- Closes the service opening under the base of an industrial arm, through which fitters reach a motor and its cables.
- The opening is 152 × 114 mm. Round it lies a flat recess, 175 × 137 mm with 20.5 mm corners, 7 mm deep from the foot's underside. The metal behind its rim can be threaded 7 mm deep.
- A flat rubber gasket, squeezed to 0.8 mm, lies between rim and part.
- The foot stands on a flat steel pedestal. Nothing may touch it.
- Must keep out water at 1 m depth, about 10 kPa. The arm's air valves exhaust into its inside, and the air leaves by a flap that opens at 5 kPa, so the inside can stand that much above the outside. No other load.
- Needed: 400 a year. It comes off only for repairs.

The depth decides the thickness. Of the 7 mm, the gasket takes 0.8 and a 3.04 mm sheet takes its share, which leaves 3.16 mm. An M4 button head is 2.2 mm high, so it clears the pedestal by nearly 1 mm without countersinking.

The water pushes with 0.152 × 0.114 × 10,000 = 173 N, and inward, onto the gasket. The exhaust air, at 5 kPa, pushes outward with half of that, 87 N, which is only 7 N for each of the twelve M4 screws. Strength is no issue; even pressure on the rubber is. Twelve screws stand round the rim, none more than 45 mm from the next, so the sheet can't bow much between them.

The outline is 174 × 136 mm with 20 mm corners, 0.5 mm clear of the recess all round. I cut it by laser from 5052-H32, which resists damp without paint, and tumble off the burrs so that they don't cut the gasket.

The model, in FreeCAD:

```python
"""Floor plate."""

import FreeCAD as App
import Part
from FreeCAD import Vector

CLEARANCE = {2: 2.4, 2.5: 2.9, 3: 3.4, 4: 4.5, 5: 5.5, 6: 6.6, 10: 11}
FLOOR = (174, 136)
PLATE = 3.04


def corners(length, width):
    return [(x * length / 2, y * width / 2) for x, y in ((1, 1), (-1, 1), (-1, -1), (1, -1))]


FLOOR_SCREWS = corners(FLOOR[0] - 48, FLOOR[1] - 11) + corners(42, FLOOR[1] - 11) + corners(FLOOR[0] - 11, 44)


def rounded(size, corner, thick):
    length, width = size
    box = Part.makeBox(length, width, thick, Vector(-length / 2, -width / 2, 0))
    upright = [e for e in box.Edges if e.BoundBox.ZLength > thick / 2]
    return box.makeFillet(corner, upright)


def plate(blank, thick, *holes):
    """A flat piece with holes given as (diameter, places)."""
    drills = [
        Part.makeCylinder(d / 2, thick + 2, Vector(x, y, -1))
        for d, points in holes
        for x, y in points
    ]
    return blank.cut(Part.makeCompound(drills))


result = plate(rounded(FLOOR, 20, PLATE), PLATE, (CLEARANCE[4], FLOOR_SCREWS))
Part.show(result)
```
